- Cover round the lower part of a moving print head; it also carries two fans. Left and right heads are mirrored but share it.
- Datum: the head's centre line, in the filament's plane, at the heat sink's side screws. Y to the rear, Z up.
- Sink: 44 wide, M3 in its sides: right at Y 4, left at Y −4.
- Sink fan, 25 × 25 × 10, inside the outer wall: centre Y 1, Z −17.5, holes on a 20 square. It blows across the head.
- Blower, 46 wide, on the front at Y −18: screws ±17.5, Z −25; lead at Z −11. Its 2.2 mm screws go on into the lip of the air duct, behind the front; the duct itself hangs below Z −31.2.
- A key must reach Y 0, Z −27.5 from the side.
- Feeder lever: pivot 15.5 inward, underside at Z 39, Y 2.5 to 5.5, standing out at the outer side. It may swing down 8°, no more.
- Upper hood begins at Z 47.5. The other head comes within 26.5.
- Home switch, at the outer end of the head's travel: the outer wall presses its lever at Y 19.4 to 23, Z −4 on the left head and Z −18 on the right.
- 1,600 a year.

Everything here rides on the head, so I use 1 mm aluminium: about 25 g, where steel would weigh 72 g. A plain U, 46.3 wide, 78 high and 45 deep, goes over the 44 mm sink and is held by its two side screws. At 46 wide it would be 44 inside as well, which leaves no play: it is bent to 44.3 ± 0.2 inside, and the screws then draw the walls in. The walls run back to Y 27 so that the outer one meets the home switch.

The side openings for fan, lever and key are cut through both walls, so one piece serves either head. Five slots in each wall give the fan about 206 mm² to draw through, and the same slots opposite let the air out.

The upper rear corner of each wall is cut away for the lever. The cut's lower edge stops it: 39 − (23 + 15.5) × tan 8° puts that edge at Z 33.6. A 3.5 hole lets the key in.

The front has two 2.4 holes for the blower's screws and a 4.5 hole for its lead. The legs are as deep as the gap between them, so the second bend needs a gooseneck punch. Tumbled, then anodised red.

CAD program (CadQuery, mm):

```python
"""Shroud. Y is to the rear and Z up, as in the brief, but the brief's datum lies at (0, -56, 27) here."""

import math
import cadquery as cq

SIDES = (-1, 1)  # left, right
CLEAR = {2: 2.6, 2.5: 2.9, 3: 3.4, 4: 4.5, 5: 5.5, 8: 8.5}  # clearance holes
THIN = 1
MOTOR_HOLES = 31
HEAD_W = 46
PLAY = 0.3  # of the walls on the heat sink, until the side screws draw them in to HEAD_W
NOZZLE_Y = -56
LEVER_Y = -52
LEVER_ARM = (66, 70)
LEVER_OPEN = 8
SINK_SET = -0.5
SINK_SCREW_Z = 27
SHROUD_Y, SHROUD_BACK, SHROUD_LOW, SHROUD_TOP = -74, -29, -4, 74
FAN_HOLES = 20
FAN_AT = (-55, 9.5)
BLOWER_Z = 16
BLOWER_SCREWS = (17.5, 2)


def block(x0, x1, y0, y1, z0, z1):
    return cq.Workplane("XY", origin=(x0, y0, z0)).box(x1 - x0, y1 - y0, z1 - z0, centered=False)


SHROUD_SCREW = 4

w, notch = (HEAD_W + PLAY) / 2, LEVER_ARM[0] - (HEAD_W / 2 + MOTOR_HOLES / 2) * math.tan(math.radians(LEVER_OPEN))

# sheet bent to a channel, with an inner radius of THIN
inside = block(THIN - w, w - THIN, SHROUD_Y + THIN, SHROUD_BACK + 1, SHROUD_LOW - 1, SHROUD_TOP + 1)
shroud = (
    block(-w, w, SHROUD_Y, SHROUD_BACK, SHROUD_LOW, SHROUD_TOP)
    .edges("|Z and <Y").fillet(2 * THIN)
    .cut(inside.edges("|Z and <Y").fillet(THIN))
)

front = cq.Workplane("XZ", origin=(0, SHROUD_Y, 0))
shroud = shroud.cut(
    front.pushPoints([(side * BLOWER_SCREWS[0], BLOWER_SCREWS[1]) for side in SIDES]).circle(2.4 / 2).extrude(-THIN)
)
shroud = shroud.cut(front.center(0, BLOWER_Z).circle(4.5 / 2).extrude(-THIN))  # the blower's lead

# the lever's way out, and its stop
shroud = shroud.cut(
    cq.Workplane("YZ").moveTo(LEVER_Y - 3, notch).rect(30, 20, centered=False).extrude(w, both=True)
)
for k, long in zip(range(-2, 3), (13, 19, 21, 19, 13)):
    shroud = shroud.cut(
        cq.Workplane("YZ").pushPoints([(FAN_AT[0], FAN_AT[1] + 4 * k)]).slot2D(long, 2.5).extrude(w, both=True)
    )
# the key's way to the screw that sets the nozzle's height
shroud = shroud.cut(cq.Workplane("YZ").moveTo(NOZZLE_Y, SINK_SET).circle(1.75).extrude(w, both=True))
shroud = shroud.cut(
    cq.Workplane("YZ")
    .pushPoints([(FAN_AT[0] + side * FAN_HOLES / 2, FAN_AT[1] - side * FAN_HOLES / 2) for side in SIDES])
    .circle(CLEAR[2.5] / 2)
    .extrude(w, both=True)
)

for side in SIDES:
    shroud = shroud.cut(
        cq.Workplane("YZ")
        .moveTo(NOZZLE_Y + side * SHROUD_SCREW, SINK_SCREW_Z)
        .circle(CLEAR[3] / 2)
        .extrude(side * w)
    )

result = shroud
```
